Front shell of a toy robot's left arm, bent at the elbow, with an armoured look. Datum: the shoulder's axis is y = z = 0 with the forearm level, forward is −y, and x runs outward from the toy's middle. The chest's side is at x = 23.6.

The arm turns on a pivot: neck 7.6 mm, then a 9.6 mm drum from x = 26 to 35.2. A rubber ring of 1.5 mm cord lies at x = 33 in a groove of 3.65 mm radius, and should hold the pose. A lug that points straight up from the drum, x 27.2 to 30.6, 4 mm wide and 7.6 mm in radius, must stop the arm 45 degrees above level.

The rear shell meets ours at y = 0 down to z = −5.8, then along a slant to y = −48, z = −43.3. It has two screw pillars, 7.2 mm across: the upper ends at x = 40, y = 0, z = 4, the lower inside our wrist at x = 44.3, y = −47, z = −17.3. The fist's 4.5 mm boss enters the lower one through the wrist at y = −48.5, and the screw there clamps the wrist's wall between them. The fist's hollow is 16.5 mm wide and 18 mm high at its mouth, centred 1.25 mm inward of the boss, and its top leans 7 degrees inward. The stop takes 0.45 N m, the fist 67 N. 200,000 a year.

Everything here is shaped to leave the mould straight forward: an ABS shell with walls of 1.5 mm in the main, 1.1 mm on the stepped-back front of the upper arm and up to 2.5 mm where the elbow cap thickens the forearm, whose armour, chevrons and forearm rings are all drafted along y.

Half of the pivot's bearing is moulded in. A ledge behind the drum keeps the arm from pulling off sideways. A rib 3.2 mm wide, bored to 4.9 mm radius, closes on the ring: 1.5 mm of cord in a gap of 1.25 mm is squeezed by 17%, and that friction holds the pose.

A second rib meets the lug at 45 degrees. At about 6.2 mm from the axis, 0.45 N m presses on it with some 73 N, so it stands on the shell's wall along its length.

One boss with a pilot hole enters the rear shell's upper pillar. The wrist has a 5 mm hole for the fist's boss, and a raised pad that fits the hollow fist and keeps it from turning.

The part in CadQuery (millimetres):

```python
"""Left arm front."""

import cadquery as cq
from math import atan2, copysign, cos, hypot, pi, radians, sin, tan

WALL = 1.5
DRAFT = tan(radians(1))  # the shells leave their moulds along y
RIB_DRAFT = tan(radians(0.6))
FAR = 300
PILOT_D = 1.85
WELL_D = 4.9
BOSS_D = 4.6
SPIGOT = 1
ARM_SEAM = [(0, 40), (0, -5.8), (-48, -43.3)]  # y and z: the seam follows the upper arm to the elbow
FOREARM_X, FOREARM_Z, WRIST_Y = 44.3, -17.3, -48.5
FOREARM = [(14.9, 4), (14.5, -33), (14.2, -33.3), (14.1, -38.5), (13.8, -38.8), (13.5, -45.3), (11.6, WRIST_Y)]  # radius, y
FOREARM_LINE, ELBOW_CAP, ELBOW_CAP_W = 0.3, [(15.8, -4), (14.4, -25)], 11.6  # the depth of the line along each side; the cap's radius and y
UPPER_ARM_ROWS = [(-15, 37, 55, 25, 2.6), (-5, 36, 53.3, 20, 2.6), (6, 35, 50.5, 11, 2.6)]
UPPER_ARM_STEP, UPPER_ARM_STEP_Y = 0.4, -7
PAD_IN_X = 24.2
PAD_ROWS = [(22, -15, 9, 10, 2.3), (29, -15, 13.4, 13.5, 2.3), (37, -15, 14.5, 15.5, 2.3), (44, -15, 13, 16, 2.3),
            (50, -15, 9.3, 14.5, 2.3), (54, -14.5, 4.4, 11.5, 2.3), (56.6, -13.5, -1, 7, 2.3)]
PAD_HEM_Z, PAD_HEM_RISE, PAD_BANDS = -5.6, 0.95, [(8.5, 0.4), (3.5, 0.8)]  # armour bands: half width, height
PAD_DIMPLE, PAD_DIMPLE_R = (49.5, -6.4, 13.9), 4  # centre of the ball that hollows it; two more on the crest would be undercuts
SHIELD = [(PAD_IN_X, 10.6, 1.5), (PAD_IN_X, -5, 2), (29.5, -13, 1), (36, -13, 1), (49, 7, 1), (44.5, 12.9, 7), (35, 15.3, 16)]
SHIELD_FACE = [(27, -13.5, 0), (38, -16.5, 0), (32, -7, 12.5)]
SHIELD_CHIN = [(38, -16.5, 0), (27, -13.5, 0), (35, -14, -8)]
SHIELD_CHEEK = [(48.5, -14.8, 7), (38, -16.5, 0), (35.5, -14.1, -8)]
SHIELD_CHEVRONS = [[(30.3, 3), (27.8, 8.2), (31.8, 13)], [(34.4, 3), (32.6, 8.2), (37.8, 13.2)], [(38.6, 3), (37.4, 7.7), (44.6, 11)]]
SHIELD_CHEVRON_W, SHIELD_CHEVRON_H = 2.4, 1
SHIELD_FIELD, SHIELD_FIELD_H = [(25.6, 2.2, 0.5), (38, 2.2, 1), (46.4, 8.3, 0.5), (43.8, 12.3, 6), (35, 14.3, 14), (25.6, 10.2, 0.5)], 0.3  # inside its rim
PALM = [(-11, -10.6, 1.5), (8.5, -10.6, 1.5), (8.5, 10.4, 1.5), (-11, 10.4, 1.5)]
FIST_ROLL = 7
PIVOT_NECK_R = 3.8
PIVOT_DRUM_R = 4.8
PIVOT_PLAY = 0.1
PIVOT_DRUM_X = 26
PIVOT_RING_X = 33
PIVOT_END_X = 35.2
POSE_UP = 45
POSE_LUG_W = 4
POSE_LUG_R = 7.6
SHOULDER_SCREW = (40, 4)


def outline(corners, y, inset=0):
    """A closed wire at y through corners (x, z, radius), drawn in by inset."""
    spots = [cq.Vector(x, z) for x, z, _ in corners]
    sense = copysign(1, sum(a.cross(b).z for a, b in zip(spots, spots[1:] + spots[:1])))
    bends = []
    for before, spot, after, (*_, radius) in zip(spots[-1:] + spots, spots, spots[1:] + spots[:1], corners):
        a, b = (spot - before).normalized(), (after - spot).normalized()
        turn = atan2(a.cross(b).z, a.dot(b)) * sense
        spot = spot + cq.Vector(-a.y - b.y, a.x + b.x) * (sense * inset / (1 + a.dot(b)))
        r = radius and max(radius - inset * copysign(1, turn), 0.2)
        reach = r * tan(abs(turn) / 2)
        middle = spot + (b - a).normalized() * (r / cos(turn / 2) - r)
        bends.append((spot - a * reach, middle, spot + b * reach, r))
    wire = cq.Workplane("XZ", origin=(0, y, 0)).moveTo(bends[0][0].x, bends[0][0].y)
    for (_, middle, end, r), (following, *_) in zip(bends, bends[1:] + bends[:1]):
        if r:
            wire = wire.threePointArc(middle, end)
        wire = wire.lineTo(following.x, following.y)
    return wire.close().val()


def oblong(u0, u1, v0, v1, radius=0):
    return [(u0, v0, radius), (u1, v0, radius), (u1, v1, radius), (u0, v1, radius)]


def drafted(corners, root, tip, inset=0, draft=DRAFT):
    """An outline that narrows along y from its root to its tip."""
    ends = [outline(corners, root, inset), outline(corners, tip, inset + abs(tip - root) * draft)]
    return cq.Workplane(obj=cq.Solid.makeLoft(ends, True))


def cupped(corners, depth, inset=0):
    """An outline drafted from just beyond the seam to a depth."""
    return drafted(corners, 1 + inset, inset - depth, inset - (1 + inset) * DRAFT)


def turned(profile, x, z):
    """A profile (radius, y) revolved about an axis along y through (x, z)."""
    plane = cq.Plane(origin=(x, 0, z), xDir=(0, 0, -1), normal=(1, 0, 0))
    return cq.Workplane(plane).polyline(profile).close().revolve(360, (0, 0, 0), (0, 1, 0))


def faceted(body, point, normal, inset=0):
    """What is left behind a plane."""
    normal = cq.Vector(normal).normalized()
    return body.cut(cq.Solid.makeCylinder(FAR, FAR, cq.Vector(point) - normal * inset, normal))


def facet(points):
    """Point and forward normal of the plane through three points."""
    a, b, c = (cq.Vector(*p) for p in points)
    normal = (b - a).cross(c - a)
    return a, normal * -copysign(1, normal.y)


def half_oval(low, high, depth, fullness, past):
    """Points of a full-cornered half oval, evenly spaced, that leans in from the seam."""
    half, power, fine = (high - low) / 2, 2 / fullness, []
    for k in range(721):
        c, s = cos(k * pi / 720), sin(k * pi / 720) if k < 720 else 0
        rise = s**power * (depth + past)
        fine.append((low + half + (half - rise * DRAFT) * copysign(abs(c) ** power, c), rise - past))
    run = [0]
    for a, b in zip(fine, fine[1:]):
        run.append(run[-1] + hypot(b[0] - a[0], b[1] - a[1]))
    points = []
    for k in range(1, 16):
        i = next(i for i, s in enumerate(run) if s > run[-1] * k / 16)
        t = (run[-1] * k / 16 - run[i - 1]) / (run[i] - run[i - 1])
        points.append(tuple(a + (b - a) * t for a, b in zip(fine[i - 1], fine[i])))
    return [fine[0], *points, fine[-1]], run[-1] / 16


def hull(rows, axis, inset=0, past=1):
    """The front of a smooth body, lofted along x or z through rows (place, low, high, depth, fullness)."""

    def spot(u, d, at):
        return cq.Vector(at, -d, u) if axis == "x" else cq.Vector(u, -d, at)

    sections = []
    for k, (at, *sizes, fullness) in enumerate(rows):
        a, b = rows[max(k - 1, 0)], rows[min(k + 1, len(rows) - 1)]
        low, high, depth = [size + way * inset * hypot(1, (b[i] - a[i]) / (b[0] - a[0]))
                            for i, size, way in zip((1, 2, 3), sizes, (1, -1, -1))]
        points, step = half_oval(low, high, depth, fullness, past + inset / 4)
        curve = cq.Edge.makeSpline([spot(u, d, at) for u, d in points],
                                   tangents=[spot(-DRAFT * step, way * step, 0) for way in (1, -1)],
                                   parameters=list(range(17)), scale=False)
        sections.append(cq.Wire.assembleEdges([curve, cq.Edge.makeLine(curve.endPoint(), curve.startPoint())]))
    return cq.Workplane(obj=cq.Solid.makeLoft(sections))


def beyond_arm_seam():
    """All that lies on the other shell's side."""
    corners = ARM_SEAM + [(FAR, ARM_SEAM[-1][1] - 1), (FAR, ARM_SEAM[0][1])]
    return cq.Workplane("YZ", origin=(-FAR, 0, 0)).polyline(corners).close().extrude(2 * FAR)


def forearm_line(way):
    """A V along the outer (1) or inner (-1) side of the forearm."""
    vee = [(-FOREARM_LINE, 0), (FOREARM_LINE, 0.7), (FOREARM_LINE, -0.7)]
    sections = [cq.Wire.makePolygon([cq.Vector(FOREARM_X + way * (r + out), y, FOREARM_Z + up) for out, up in vee], close=True)
                for r, y in FOREARM]
    return cq.Workplane(obj=cq.Solid.makeLoft(sections, True))


def elbow_cap():
    (_, rear), (_, front) = ELBOW_CAP
    sector = drafted(oblong(FOREARM_X + 10, FOREARM_X + 20, FOREARM_Z - ELBOW_CAP_W / 2, FOREARM_Z + ELBOW_CAP_W / 2), rear + 1, front - 1)
    return turned([(0, rear), *ELBOW_CAP, (0, front)], FOREARM_X, FOREARM_Z).intersect(sector)


def arm_skin(inset=0):
    pad = hull(PAD_ROWS[:-1] if inset else PAD_ROWS, "x", inset)
    if not inset:
        for half, height in PAD_BANDS:
            pad = pad.union(faceted(hull(PAD_ROWS, "x", -height), (0, -half, 0), (0, -1, 0)))
    hem = [(PAD_IN_X + 1, PAD_HEM_Z, 0), (55, PAD_HEM_Z, 1.5), (62, 4, 0), (62, 30, 0), (PAD_IN_X + 1, 30, 0)]
    pad = pad.intersect(cupped(hem, 40, inset))
    pad = faceted(faceted(pad, *facet(SHIELD_FACE), inset + 0.6), *facet(SHIELD_CHEEK), inset + 0.6)
    pad = faceted(pad, (0, 0, PAD_HEM_Z), (0, -PAD_HEM_RISE, -1), inset + 0.2)

    shield = cupped(SHIELD, 30, inset)
    for points in (SHIELD_FACE, SHIELD_CHIN, SHIELD_CHEEK):
        shield = faceted(shield, *facet(points), inset)

    upper = hull(UPPER_ARM_ROWS, "z", inset or UPPER_ARM_STEP)
    if not inset:
        upper = upper.union(faceted(hull(UPPER_ARM_ROWS, "z", past=0.6), (0, UPPER_ARM_STEP_Y, 0), (0, -1, 0.35)))

    profile = [FOREARM[0], FOREARM[-2], FOREARM[-1]] if inset else FOREARM
    profile = [(r - inset, y + inset * (1 if y == WRIST_Y else 0.5)) for r, y in profile]
    forearm = turned([(0, profile[0][1]), *profile, (0, profile[-1][1])], FOREARM_X, FOREARM_Z)
    if not inset:
        forearm = forearm.cut(forearm_line(1)).cut(forearm_line(-1)).union(elbow_cap())
    return shield.union(pad).union(upper).union(forearm)


def boss(x, z):
    root = -45
    return turned([(0, SPIGOT), (BOSS_D / 2, SPIGOT), (BOSS_D / 2 + (SPIGOT - root) * RIB_DRAFT, root), (0, root)], x, z)


def pilot(x, z, mouth, depth):
    return turned([(0, mouth + 1), (PILOT_D / 2 + 0.3, mouth + 1), (PILOT_D / 2 + 0.3, mouth), (PILOT_D / 2, mouth - 0.3),
                   (PILOT_D / 2 - depth * RIB_DRAFT, mouth - depth), (0, mouth - depth)], x, z)


def rib(x0, x1, z0, z1):
    """A rib that stands on the shell's wall and ends at y = 0."""
    return drafted(oblong(x0, x1, z0, z1), -45, 0, -45 * RIB_DRAFT, RIB_DRAFT)


def arm_openings():
    neck = cq.Workplane("YZ", origin=(PAD_IN_X - 1, 0, 0)).circle(PIVOT_NECK_R + PIVOT_PLAY).extrude(27 - (PAD_IN_X - 1))
    drum = (cq.Workplane("YZ", origin=(PIVOT_DRUM_X - 0.1, 0, 0)).circle(PIVOT_DRUM_R + PIVOT_PLAY)
            .extrude(PIVOT_END_X + 0.3 - (PIVOT_DRUM_X - 0.1)))
    return [neck, drum]


def arm_fittings():
    """The ledge behind the pivot's drum, the rib that grips its friction ring, and the stop for its lug."""
    turn, half = radians(POSE_UP), POSE_LUG_W / 2
    top = POSE_LUG_R * cos(turn) - half * sin(turn) + 0.2
    stop = faceted(rib(PIVOT_DRUM_X - 0.6, PIVOT_RING_X, top - 2.6, top),
                   (0, -half * cos(turn), -half * sin(turn)), (0, cos(turn), sin(turn)))
    bearing = rib(PIVOT_RING_X - 1.6, PIVOT_RING_X + 1.6, -7.4, 16).cut(beyond_arm_seam())
    return [rib(PAD_IN_X + 0.9, PIVOT_DRUM_X + 0.05, -5.5, 6), stop, bearing]


def make_left_arm_front():
    point, normal = facet(SHIELD_FACE)
    half = SHIELD_CHEVRON_W / 2
    shell = arm_skin().cut(beyond_arm_seam())
    shell = shell.union(faceted(drafted(SHIELD_FIELD, -3, -20, -0.1), point, normal, -SHIELD_FIELD_H))
    for line in SHIELD_CHEVRONS:
        bar = [(x + half, z - 0.2 * k * k, 0) for k, (x, z) in enumerate(line)] + [(x - half, z + 0.2 * k, 0) for k, (x, z) in enumerate(line)][::-1]
        shell = shell.union(faceted(drafted(bar, -3, -20, -0.1), point, normal, -SHIELD_CHEVRON_H))
    shell = shell.cut(cq.Workplane("XY", origin=PAD_DIMPLE).sphere(PAD_DIMPLE_R))

    palm = drafted(PALM, 2.6, -1.2, WALL + 0.06)  # clocks the fist
    shell = shell.union(palm.rotate((0, 0, 0), (0, 1, 0), -FIST_ROLL).translate((FOREARM_X, WRIST_Y, FOREARM_Z)))
    shell = shell.cut(arm_skin(WALL))

    # The room up to the middle of the shell's wall, and the other shell's side: it trims ribs and bosses.
    room = arm_skin(WALL / 2).union(beyond_arm_seam())
    for feature in [boss(*SHOULDER_SCREW)] + arm_fittings():
        shell = shell.union(feature.intersect(room))

    well = cq.Workplane("XZ", origin=(FOREARM_X, WRIST_Y + 3, FOREARM_Z)).circle((WELL_D + 0.1) / 2).extrude(6)
    for opening in [pilot(*SHOULDER_SCREW, SPIGOT, 10), well] + arm_openings():
        shell = shell.cut(opening)
    return shell


result = make_left_arm_front()
```
